Design the rear half of the hollow column that carries a driverless truck's screen, loudspeaker and navigation sensor. 300 a year, used indoors.

Heights are from the column's foot. The rear stands against an upright steel wall, which ends at 137 mm, and is held by four M10 screws, which come through the wall 42 mm either side of the centre at 30 and 115 mm. The wall's holes for them are 11 mm. Their threads are in a separate plate inside the column, welded to the rear half. The front half is a channel 140 mm wide and 73 mm deep, whose edges meet yours 31 mm ahead of the wall. A top plate closes the column at 715 mm.

A camera sits on the rear face, centred at 553 mm. It has two M4 screws, 50 mm above and below its centre, and a cable that enters at the centre. Nobody can reach inside to hold a nut there. Someone may lean on the top with 300 N, and the sensor should hardly move.

A closed box twists far less than an open post of its size, so this half is a channel that meets the front half edge to edge and is welded to it. It is laser-cut from S235 sheet and needs only two bends: 140 mm wide, 31 deep and 715 long.

Leaning puts 300 N × 0.6 m = 180 N·m on the column above the upper screws. The finished box, about 104 mm deep, has a section modulus near 50,000 mm³, so that is under 4 MPa.

Strength therefore doesn't set the sheet; the camera does. Its two M4 screws thread straight into the wall, and 3 mm gives them four turns without a nut. A 16 mm hole between them lets the cable in. Four 11 mm holes near the foot pass the M10 screws on to the plate's threads. The plate is welded to this half, so the room to set the column upright is in the steel wall's 11 mm holes, not in these.

The part in CadQuery (millimetres):

```python
"""Tower back, placed as in the truck: the column's foot is at z = 1190, and its rear face stands against the wall, here called the bulkhead, at x = 94.35."""

import cadquery as cq

T3 = 3.04
T6 = 6.35
CLEAR = {3: 3.4, 4: 4.5, 5: 5.5, 6: 6.6, 8: 9, 10: 11, 12: 13.5}
SIDES = (-1, 1)  # right, left
BULKHEAD_X = 88
WALL_X = BULKHEAD_X + T6  # the bulkhead's front face
TOWER_SEAM_X, TOWER_W, TOWER_Z = 125, 140, (1190, 1905)
TOWER_BOLTS = [(s * 42, z) for s in SIDES for z in (1220, 1305)]
CAMERA_Z = (1700, 1786)
CAMERA_MOUNTS = [(0, sum(CAMERA_Z) / 2 + s * 50) for s in SIDES]


def make_tower_back():
    depth, height = TOWER_SEAM_X - WALL_X, TOWER_Z[1] - TOWER_Z[0]
    inside = (
        cq.Workplane("XY", origin=(WALL_X + T3, 0, TOWER_Z[0]))
        .box(depth - T3, TOWER_W - 2 * T3, height, centered=(False, True, False))
        .edges("|Z and <X")
        .fillet(T3)
    )
    channel = (
        cq.Workplane("XY", origin=(WALL_X, 0, TOWER_Z[0]))
        .box(depth, TOWER_W, height, centered=(False, True, False))
        .edges("|Z and <X")
        .fillet(2 * T3)
        .cut(inside)
    )
    holes = (
        cq.Workplane("YZ", origin=(WALL_X, 0, 0))
        .pushPoints(TOWER_BOLTS)
        .circle(CLEAR[10] / 2)
        .extrude(T3)
        .pushPoints(CAMERA_MOUNTS)
        .circle(4 / 2)
        .extrude(T3)
        .pushPoints([(0, sum(CAMERA_Z) / 2)])
        .circle(16 / 2)
        .extrude(T3)
    )
    return channel.cut(holes)


result = make_tower_back()
```
